- Bottom structure of a 0.4 kg camera quadcopter: holds motors and electronics, stands on the ground. 200,000 a year.
- Datum: ground midway between the rotors; nose −y, z up, mm.
- Motors: 18.4 feet at (±59, ±45.5), z 15.5; three M2 threads on a 12 circle; bearing and shaft end, 6.2 across, hang 2 below. Each lifts 3 N. Three 1.2 leads each, laid in from above and covered later, run to (±17.9, −28.7) and (±17.9, 11.6).
- Mid frame: lands at z 15.5; 2 mm screws at (±17, −46.5) and (±17, 47.5), inside pegs 3.6 across, 1.2 long.
- Heat sink with main board: underside z 8, 2 mm screws at (±15.5, 0.5 and 38.5); fins and blower hang through, y −32 to 40. 1.6 mm screws hold the blower's ears at (±14.7, −22.2), z 8.7, and the board's front end at (0, −35.8), z 12.4.
- Speed controller: underside z 18.6, 1.6 mm screws at (±15.2, −39.8 and 20.8).
- Belly cover: 1.6 mm screws from below at (±7.2, −36 and 46.5).
- Downward cameras: (±25.3, 59.3), 1.6 mm screws at (±18.5, 59.3), z 12.2; range sensor: (0, 58), 1.6 mm screws at (±8.6, 58), z 11.2.
- Front antennas: one foil 20 x 2.6 on a 0.6 lead in an arm on each side, under a glued cover 28 long.
- USB-C and card: left side, y −17 to −3.

Motors, boards and ground contact all meet here, so one injection moulding in PA6-GF30 replaces a plate with separate posts and feet. It parts at z 10.7, where it is widest, and tapers both ways from there.

Two arms reach each motor. One carries the leads in a channel open at the top, so that they can be laid in. At the front this arm is shallowest, 3.8 mm deep; alone under 3 N, it would see about 3 x 38 / 6 = 19 MPa at the root.

The motor pads are cups open below, with a 1.3 mm plate under the motor, so the screws go in from underneath. Floor and walls are 1.2 mm.

Of the four peg sockets, one locates, one is a slot and two are loose, so tolerances cannot strain the joint while they stay within 0.2 mm at the front and 0.3 mm at the rear. At the front, 0.2 mm is the play each way of the screws in their 2.4 holes. The rear pegs, 94 mm further back, have 0.3 mm; in 2.4 holes their screws could follow by only 0.2 mm, so the two rear holes are 2.6. The bores for the rear heads are 4.8 at the mouth and taper to 4.4 at the seat, which gives the 3.8 heads 0.3 mm too; the front's 4.7 would leave them 0.26 mm. The rear feet surround the rear frame screws. A window in the floor passes the blower and fins, and a hatch at the front gives access to the wiring.

CAD program (CadQuery, mm):

```python
"""Lower frame."""

import math
import cadquery as cq

SIDES = (1, -1)
WALL = 1.2
DRAFT = 1.0
INSIDE_R = 0.5
PILOT_16 = 1.25
BOSS_16 = 3.6
PILOT_20 = 1.6
MEDIUM_20 = 2.4
BOSS_20 = 4.4
ROTOR_X, ROTOR_Y = 59, 45.5
BODY_X, BODY_Y, BODY_R = 21, (-61, 65.5), 3.7
JOINT_Z = 15.5
PARTING_Z = 10.7
TUB_Z = 6.8
BAND_TOP, BAND_STEP = 13.2, 0.15  # up to this line the lower frame's front stands proud of its rim
FOOT, FOOT_D = (17.6, -57.6), 7.4
FOOT_SECTIONS = ((0, 2, 1.9), (0.6, 2.9, 2.75), (1.9, 3.6, 3.2), (4, 4.6, 3.5), (7, 6.3, 3.75), (PARTING_Z, 7, 3.9))  # height, half width, half length
FRAME_SCREW_X, FRAME_SCREWS_Y = 17, (-46.5, 47.5)
FRAME_PEG, FRAME_SEAT_Z = (3.6, 1.2), 12.9  # the mid frame's pegs in the lower frame, and the seat of the screws in them
FRAME_FLOATS = ((0, 0), (0.2, 0.2), (0, 0.3), (0.3, 0.3))  # each way, across and along: the front left peg locates, the rear left lies in a slot, the right ones are free
FRAME_HOLES = ((MEDIUM_20, 4.7), (MEDIUM_20, 4.7), (2.6, 4.8), (2.6, 4.8))  # for the screws and, at the mouth, for their heads: the rear screws can follow their pegs by 0.3
POD_X, POD_Y, FISHEYE = 31, (53.5, 65), (25.3, 59.3)
PORT_Y = -10
PORT_W = 14
PORT_SILL = 10.1
PAD_D, PAD_Z, PAD_PLATE = 19, 7, 1.3
ARM_W, CHANNEL_W, ARM_TOP = 5, 2.8, 13.6
FRONT_ARM = ((19, -58), (ROTOR_X, -52))
FRONT_STRUT = ((20, -30.5), (ROTOR_X, -ROTOR_Y))
REAR_ARM = ((20, 15), (ROTOR_X, ROTOR_Y))
REAR_STRUT, STRUT_W = ((30, 57), (ROTOR_X, 52)), 3.4
ANTENNA_COVER = 28
COVER_START = 3.8
COVER_PLAY = 0.1
LIP_L = 2
LIP_W = 4.4
LIP_T = 0.9
SWING_PLAY = 0.4
BELLY_X = 12.4
BELLY_SCREW_X, BELLY_SCREWS_Y = 7.2, (-36, 46.5)
RANGER_Y, RANGER_SCREW_X, RANGER_H, FISHEYE_SCREW_X = 58, 8.6, 3.2, 18.5
EAR_T = 0.8  # of the bought modules
HATCH_X, HATCH_Y = 11.1, (-57, -39)  # under the belly cover, for the plugs of the front leads
MAIN_Z = 12.4
NECK_SCREW_Y = -35.8
MAIN_SCREW_X, MAIN_SCREWS_Y = 15.5, (0.5, 38.5)
BLOWER_Y, BLOWER_Z, BLOWER_W, BLOWER_SCREW_X = -22.2, (3.5, 9.5), 20, 14.7
SINK_Y = (-12, 41.5)
ESC_Z = 18.6
ESC_SCREW_X, ESC_SCREWS_Y = 15.2, (-39.8, 20.8)
MOTOR_PCD = 12
ROTOR_BEARING = (2, 5, 2.5, 6.2, 0.6)  # MF52ZZ: bore, outside, width, flange, its thickness


def slope(degrees):
    return math.tan(math.radians(degrees))


def polar(radius, degrees):
    return radius * math.cos(math.radians(degrees)), radius * math.sin(math.radians(degrees))


def block(x, y, z, r=0, draft=0):
    """A block with corner radius r. It has the sizes x and y at z[0], and narrows by its draft toward z[1]."""
    sections = []
    for height in z:
        less = abs(height - z[0]) * slope(draft)
        section = cq.Sketch().rect(x[1] - x[0] - 2 * less, y[1] - y[0] - 2 * less)
        if r:
            section = section.vertices().fillet(r - less).reset()
        sections.append(section.moved(cq.Location((sum(x) / 2, sum(y) / 2, height))))
    if draft:
        return cq.Workplane().placeSketch(*sections).loft(ruled=True)
    return cq.Workplane().placeSketch(sections[0]).extrude(z[1] - z[0])


def post(x, y, z, d, draft=0):
    """A round boss or hole of diameter d at z[0], which narrows by its draft toward z[1]."""
    length = abs(z[1] - z[0])
    base, way = cq.Vector(x, y, z[0]), cq.Vector(0, 0, z[1] - z[0])
    if draft:
        return cq.Workplane(obj=cq.Solid.makeCone(d / 2, d / 2 - length * slope(draft), length, base, way))
    return cq.Workplane(obj=cq.Solid.makeCylinder(d / 2, length, base, way))


def slot(x, y, z, d, floats, draft=0):
    """A hole as by post(), in which a peg or screw of its size can float each way, across and along y."""
    across, along_y = floats
    if across == along_y:
        return post(x, y, z, d + 2 * across, draft)
    less = abs(z[1] - z[0]) * slope(draft)
    return (
        cq.Workplane(origin=(x, y, z[0]))
        .slot2D(d + 2 * along_y, d + 2 * across, 90)
        .workplane(offset=z[1] - z[0])
        .slot2D(d + 2 * along_y - 2 * less, d + 2 * across - 2 * less, 90)
        .loft(ruled=True)
    )


def about(centre, half):
    return centre - half, centre + half


def grown(span, by):
    return span[0] - by, span[1] + by


TUB_FLOOR = TUB_Z + WALL
POD_FLOOR = PARTING_Z + 1.5
CORNER_SCREWS = [(side * FRAME_SCREW_X, y) for y in FRAME_SCREWS_Y for side in SIDES]
ESC_SCREWS = [(side * ESC_SCREW_X, y) for y in ESC_SCREWS_Y for side in SIDES]
MAIN_SCREWS = [(side * MAIN_SCREW_X, y) for y in MAIN_SCREWS_Y for side in SIDES]
BELLY_SCREWS = [(side * BELLY_SCREW_X, y) for y in BELLY_SCREWS_Y for side in SIDES]
SENSOR_SCREWS = [(side * x, y, seat) for x, y, seat in ((FISHEYE_SCREW_X, FISHEYE[1], POD_FLOOR), (RANGER_SCREW_X, RANGER_Y, TUB_FLOOR + RANGER_H)) for side in SIDES]
BLOWER_SCREWS = [(side * BLOWER_SCREW_X, BLOWER_Y, BLOWER_Z[1] - EAR_T) for side in SIDES]


def arm_length(arm):
    return math.dist(*arm)


def along(arm, shape):
    """A shape drawn with the root of a left arm at the origin and x toward the motor, put in its place."""
    (x0, y0), (x1, y1) = arm
    angle = math.degrees(math.atan2(y1 - y0, x1 - x0))
    return shape.rotate((0, 0, 0), (0, 0, 1), angle).translate((x0, y0, 0))


def lead_cover_length(arm):
    return arm_length(arm) - PAD_D / 2 - COVER_PLAY - COVER_START


def arm_body(arm, root_z, step):
    """An arm: deep at the root, shallow under the motor, with a step for its cover."""
    length = arm_length(arm)
    side_view = (
        cq.Workplane("XZ")
        .polyline([(-2, root_z - 0.2), (length, PAD_Z + 0.4), (length, 20), (-2, 20)])
        .close()
        .extrude(5, both=True)
    )
    beam = (
        block((-1, length), about(0, ARM_W / 2), (PARTING_Z, 2), draft=1.5)
        .intersect(side_view)
        .faces("<Z")
        .edges("<Y or >Y")
        .fillet(1)
        .union(block((-1, length), about(0, ARM_W / 2), (PARTING_Z, ARM_TOP), draft=DRAFT))
        .cut(block(grown(step, COVER_PLAY), (-5, 5), (PARTING_Z, 20)))
    )
    return along(arm, beam)


def arm_channel(arm, root_z, end, start=-4):
    """The way for the leads along an arm, open at the top."""
    length = arm_length(arm)
    root_floor = max(root_z + WALL, TUB_FLOOR + 0.1)
    side_view = (
        cq.Workplane("XZ")
        .polyline([
            (start - 1, root_floor),
            (2, root_floor),
            (8, root_z + WALL + 0.7),
            (length, PAD_Z + WALL + 0.4),
            (length, 20),
            (start - 1, 20),
        ])
        .close()
        .extrude(5, both=True)
    )
    channel = (
        block((start, length - end), about(0, CHANNEL_W / 2 + 0.05), (JOINT_Z + 0.5, 3), draft=0.8)
        .intersect(side_view)
        .faces()
        .filter(lambda face: face.normalAt().z < -0.9)
        .edges()
        .filter(lambda edge: abs(edge.Center().y) > 1)
        .fillet(INSIDE_R)
    )
    return along(arm, channel)


def lead_angle(end):
    """The way from a left motor to the arm that carries its leads."""
    (x0, y0), (x1, y1) = FRONT_STRUT if end < 0 else REAR_ARM
    return math.degrees(math.atan2(y0 - y1, x0 - x1))


def motor_holes(angle):
    return [polar(MOTOR_PCD / 2, angle + 60 + 120 * k) for k in range(3)]


def both_ways(x, y, r, top, bottom, draft=2):
    """A block that is widest at the lower frame's parting line."""
    return block(x, y, (PARTING_Z, top), r, DRAFT).union(block(x, y, (PARTING_Z, bottom), r, draft))


ARMS = (  # arm, underside at its root, ends of the step
    (FRONT_ARM, 3.6, (COVER_START, COVER_START + ANTENNA_COVER)),
    *[(arm, root_z, (COVER_START - SWING_PLAY, COVER_START + lead_cover_length(arm) + 1)) for arm, root_z in ((FRONT_STRUT, TUB_Z + 0.2), (REAR_ARM, 3.8))],
)

pad_under = JOINT_Z - PAD_PLATE

# arms, motor pads, pods and feet of the left side
left = along(REAR_STRUT, both_ways((-1, arm_length(REAR_STRUT) - 2), about(0, STRUT_W / 2), 0, JOINT_Z - 0.4, 9.4))
for arm in ARMS:
    left = left.union(arm_body(*arm))
for end in SIDES:
    left = left.union(post(ROTOR_X, end * ROTOR_Y, (PARTING_Z, JOINT_Z), PAD_D, 2))
    left = left.union(post(ROTOR_X, end * ROTOR_Y, (PARTING_Z, PAD_Z), PAD_D, 4.5))
left = left.union(block((10, POD_X), POD_Y, (PARTING_Z, JOINT_Z), 3.5, DRAFT))
left = left.union(block((BODY_X - 1.6, BODY_X - 0.3), (FOOT[1], FRAME_SCREWS_Y[1]), (TUB_Z + 0.2, 4.2), draft=2))  # skirt between the feet
foot = (
    cq.Workplane("XZ")
    .polyline([(0, 0), (FOOT_D / 2 - 0.5, 0), (FOOT_D / 2, PARTING_Z), (FOOT_D / 2 - 0.08, JOINT_Z), (0, JOINT_Z)])
    .close()
    .revolve(360, (0, 0, 0), (0, 1, 0))
    .faces("<Z")
    .edges()
    .fillet(1.6)
)
left = (
    left.union(foot.translate((FRAME_SCREW_X, FRAME_SCREWS_Y[1], 0)))
    .union(post(*FOOT, (PARTING_Z, JOINT_Z), FOOT_D, DRAFT))
    .union(post(*FOOT, (PARTING_Z, BAND_TOP), FOOT_D + 2 * BAND_STEP, DRAFT))
)
flared = cq.Workplane(
    obj=cq.Solid.makeLoft([
        cq.Wire.makeEllipse(a, b, cq.Vector(*FOOT, z), cq.Vector(0, 0, 1), cq.Vector(1, 0, 0))
        for z, a, b in FOOT_SECTIONS
    ])
)
left = left.union(flared.cut(block((0, BELLY_X + 0.3), (-70, 0), (-1, TUB_Z + 0.2), draft=DRAFT)))
left = left.union(post(FRAME_SCREW_X, FRAME_SCREWS_Y[0], (TUB_Z + 0.2, 4.2), 6.9, 2))
for y in MAIN_SCREWS_Y:
    left = left.union(post(MAIN_SCREW_X, y, (TUB_Z + 0.2, 2.8), BOSS_20 - 0.2, 2))
left = left.union(post(BLOWER_SCREW_X, BLOWER_Y, (TUB_Z + 0.2, 4.2), BOSS_16, 2))
left = left.union(post(*FISHEYE, (PARTING_Z + 0.1, 9.2), 9.4, 10))

# hollows of the left side
left_rooms = (
    arm_channel(FRONT_ARM, ARMS[0][1], 8.6, -1)
    .union(arm_channel(FRONT_STRUT, ARMS[1][1], 4.3))
    .union(arm_channel(REAR_ARM, ARMS[2][1], 4.3))
)
for end, arm in ((-1, FRONT_STRUT), (1, REAR_ARM)):
    length = arm_length(arm)
    cup = post(ROTOR_X, end * ROTOR_Y, (PAD_Z - 1, pad_under), PAD_D - 2.4, 0.6)
    lip_seat = block((length - 12, length - 3.3), about(0, ARM_W / 2 + 0.5), (pad_under + 0.1, PAD_Z + 0.3), 1.2, DRAFT)
    lip_room = block(
        (length - 12, length - PAD_D / 2 + LIP_L + COVER_PLAY),
        about(0, LIP_W / 2 + 2 * COVER_PLAY),
        (JOINT_Z - LIP_T - SWING_PLAY - 0.05, JOINT_Z + 1),
    )
    left_rooms = left_rooms.union(cup.cut(along(arm, lip_seat))).union(along(arm, lip_room))
    for x, y in motor_holes(lead_angle(end)):
        left_rooms = left_rooms.union(post(ROTOR_X + x, end * ROTOR_Y + y, (pad_under, JOINT_Z), 2.2))
    left_rooms = left_rooms.union(post(ROTOR_X, end * ROTOR_Y, (pad_under - 1.5, JOINT_Z), ROTOR_BEARING[3] + 0.2))
left_rooms = (
    left_rooms.union(post(*FOOT, (JOINT_Z + 0.5, 1.4), FOOT_D - 2.3, 2.4))
    .union(block((10, POD_X - WALL), grown(POD_Y, -WALL), (JOINT_Z + 0.5, POD_FLOOR), 2.3, DRAFT))
    .union(post(*FISHEYE, (9, POD_FLOOR + 0.1), 6.5))
)

# inside of the tub, around its screw bosses
tub_room = (
    block(about(0, BODY_X - WALL), grown(BODY_Y, -WALL), (JOINT_Z + 0.5, TUB_FLOOR), BODY_R - WALL + 0.3, DRAFT)
    .faces("<Z")
    .edges()
    .fillet(INSIDE_R)
)
for x, y in CORNER_SCREWS:
    tub_room = tub_room.cut(post(x, y, (TUB_Z, JOINT_Z), 7.1, DRAFT))
for x, y in BELLY_SCREWS:
    tub_room = tub_room.cut(post(x, y, (TUB_Z, TUB_FLOOR + 3), BOSS_16, DRAFT))

frame = (
    both_ways(about(0, BODY_X), BODY_Y, BODY_R + 0.3, JOINT_Z, TUB_Z)
    .union(both_ways(about(0, FOOT[0]), (BODY_Y[0] - BAND_STEP, BODY_Y[0] + 1), 0, BAND_TOP, TUB_Z))
    .union(left)
    .union(left.mirror("YZ"))
    .cut(tub_room)
    .cut(left_rooms)
    .cut(left_rooms.mirror("YZ"))
)
for x, y, seat in (*SENSOR_SCREWS, *BLOWER_SCREWS, (0, NECK_SCREW_Y, MAIN_Z), *[(x, y, ESC_Z) for x, y in ESC_SCREWS]):
    frame = frame.union(post(x, y, (seat, TUB_FLOOR - 0.1), BOSS_16 - 0.1, -DRAFT))
    frame = frame.cut(post(x, y, (seat, seat - (4.3 if seat == ESC_Z else 3.7)), PILOT_16))
for x, y in ESC_SCREWS:
    frame = frame.cut(post(x, y, (TUB_Z, ESC_Z - 5.3), 2, DRAFT))
for (x, y), floats, (hole, head_bore) in zip(CORNER_SCREWS, FRAME_FLOATS, FRAME_HOLES):
    frame = (
        frame.cut(post(x, y, (-1, FRAME_SEAT_Z), head_bore, 0.8))
        .cut(post(x, y, (FRAME_SEAT_Z, JOINT_Z), hole))
        .cut(slot(x, y, (JOINT_Z, JOINT_Z - FRAME_PEG[1] - 0.1), FRAME_PEG[0] + 0.08, floats, 2))
    )
for x, y in MAIN_SCREWS:
    frame = frame.cut(post(x, y, (TUB_FLOOR, 2), PILOT_20))
for x, y in BELLY_SCREWS:
    frame = frame.cut(post(x, y, (TUB_Z, TUB_FLOOR + 3), PILOT_16))
for span in (HATCH_Y, (BLOWER_Y - BLOWER_W / 2 - 0.3, SINK_Y[1] - 1.3)):  # for the plugs; for blower and fins
    frame = frame.cut(block(about(0, HATCH_X), span, (TUB_Z - 1, TUB_FLOOR + 1), 1))
frame = frame.cut(block((-4.1, 4.1), about(RANGER_Y, 2.1), (TUB_Z - 1, TUB_FLOOR + 1), 1))
frame = frame.cut(block((17, 25), about(PORT_Y, PORT_W / 2), (PORT_SILL, JOINT_Z + 1), draft=-0.6))

result = frame
```
